A toy gearbox needs the middle gear of its train, a double gear that runs loose on the output gear's hub.

- Z runs along the hub. The hub is acetal and tapers from 6.10 mm at Z 4.5 to 5.96 mm at Z -2.
- A housing boss of 4.3 mm radius supports the gear at Z -2.1. The output gear's wheel starts at Z 4.6.
- A parallel pin lies 12 mm away. On it, a nylon 12-tooth pinion, module 0.5, reaches up to Z 0.45 and drives this gear at 3 to 1.
- This gear drives a nylon 30-tooth wheel, module 0.5, at Z 2.6 to 4.1 on the same pin, at 5 to 3.
- The 12-tooth pinion has a profile shift of +0.3 and a root radius of 2.35 mm. The 30-tooth wheel has a shift of -0.3 and a tip radius of 8.025 mm.
- Play can open the centres by 0.22 mm.
- Worst torque is 0.026 N m. Speed is 750 rpm, greased.
- 50,000 a year.

The ratios fix 36 teeth on the wheel and 18 on the pinion, and both pairs fit the 12 mm centres at module 0.5. Acetal suits the nylon mates, and one mould half can form both rows of teeth and the bore. On the acetal hub like runs on like, which wears faster than acetal on nylon, so the bore relies on its grease.

The wheel is 2 mm wide and the pinion 4.5 mm long, which leaves 0.1 mm of float at each end. To stay in mesh when the centres open by 0.22 mm, the wheel's teeth have an addendum of 1.35 module, 0.175 mm more than standard.

The bore narrows from 6.25 to 6.11 mm. This is the draft of its core pin, and it follows the hub's taper, so the play stays near 0.15 mm throughout. About 0.7 mm of wall is left under the pinion's teeth.

The pinion carries 0.026 / 0.0045 = 5.8 N. The gate sits in a 0.4 mm dimple outside the housing's boss, so its stub can't rub.

CAD program (FreeCAD, mm):

```python
"""Second gear."""

import math
import FreeCAD as App
import Part
from FreeCAD import Vector

LEAD_IN = 0.3
BORE_DRAFT = 0.6
MODULE, PRESSURE_ANGLE, SHIFT, BACKLASH = 0.5, 20, 0.3, 0.1
LONG_TEETH, DEEP_GAPS = (1.35, 1.25), (1, 1.6)  # addendum and dedendum of this gear's wheel and of its pinion, in modules
JOURNAL_PLAY = 0.15
GATE_DIMPLE, GATE_SINK = 2.2, 0.4  # the gate is sunk, beside the thrust face
SECOND_GATE = 6.3
WHEEL_TEETH = 36
SECOND_TEETH = 18
SECOND_Z = (-2, 0, 4.5)  # back, face of the wheel, end of the pinion
OUTPUT_HUB_D = 6.1


def tan(degrees):
    return math.tan(math.radians(degrees))


def polar(r, radians):
    return Vector(r * math.cos(radians), r * math.sin(radians), 0)


def half_tooth(module, teeth, shift, backlash, r, angle=PRESSURE_ANGLE):
    """Half the angle that an involute tooth fills at the radius r."""
    pitch_r, alpha = module * teeth / 2, math.radians(angle)
    roll = math.acos(min(pitch_r * math.cos(alpha) / r, 1))
    thickness = module * (math.pi / 2 + 2 * shift * math.tan(alpha)) - backlash / 2
    return thickness / (2 * pitch_r) + math.tan(alpha) - alpha - math.tan(roll) + roll


def gear_section(module, teeth, shift, depths=(1, 1.25), angle=PRESSURE_ANGLE):
    """Involute teeth with round roots. A pinion (shift above 0) has a tooth on +x, a wheel a gap."""
    pitch_r = module * teeth / 2
    root, tip = pitch_r + module * (shift - depths[1]), pitch_r + module * (shift + depths[0])
    start = max(pitch_r * math.cos(math.radians(angle)), root + 0.4 * module)
    flank = [(r, half_tooth(module, teeth, shift, BACKLASH, r, angle)) for r in (start, 0.55 * start + 0.45 * tip, tip)]
    step, foot = 2 * math.pi / teeth, flank[0][1]
    edges = []
    for k in range(teeth):
        at = step * (k + (0 if shift > 0 else 0.5))
        edges += [
            Part.Arc(*[polar(r, at - half) for r, half in flank]).toShape(),
            Part.LineSegment(polar(tip, at - flank[2][1]), polar(tip, at + flank[2][1])).toShape(),
            Part.Arc(*[polar(r, at + half) for r, half in reversed(flank)]).toShape(),
            Part.Arc(polar(start, at + foot), polar(root, at + step / 2), polar(start, at + step - foot)).toShape(),
        ]
    return Part.Face(Part.Wire(edges))


def cored_hole(d, z0, z1, lead_in=LEAD_IN):
    """The room of a hole of that size at its mouth z0, which narrows toward z1 by the draft of its core pin."""
    way = math.copysign(1, z1 - z0)
    depth, axis = abs(z1 - z0), Vector(0, 0, way)
    mouth = Part.makeCone(d / 2 + lead_in, d / 2, lead_in, Vector(0, 0, z0), axis)
    bore = Part.makeCone(d / 2, d / 2 - depth * tan(BORE_DRAFT), depth - lead_in, Vector(0, 0, z0 + way * lead_in), axis)
    return mouth.fuse(bore)


def gate_dimple(r, z):
    """The room of a dimple in a gear's back at z; the gate's stub stays inside it."""
    return Part.makeCone(GATE_DIMPLE / 2, GATE_DIMPLE / 2 - GATE_SINK, GATE_SINK, Vector(r, 0, z))


back, face, end = SECOND_Z
wheel = gear_section(MODULE, WHEEL_TEETH, -SHIFT, LONG_TEETH).extrude(Vector(0, 0, face - back))
wheel.translate(Vector(0, 0, back))
pinion = gear_section(MODULE, SECOND_TEETH, SHIFT, DEEP_GAPS).extrude(Vector(0, 0, end - face))
pinion.translate(Vector(0, 0, face))
gear = wheel.fuse(pinion).removeSplitter()
gear = gear.cut(cored_hole(OUTPUT_HUB_D + JOURNAL_PLAY, end, back, LEAD_IN / 2))
gear = gear.cut(gate_dimple(SECOND_GATE, back))

result = gear.removeSplitter()
Part.show(result)
```
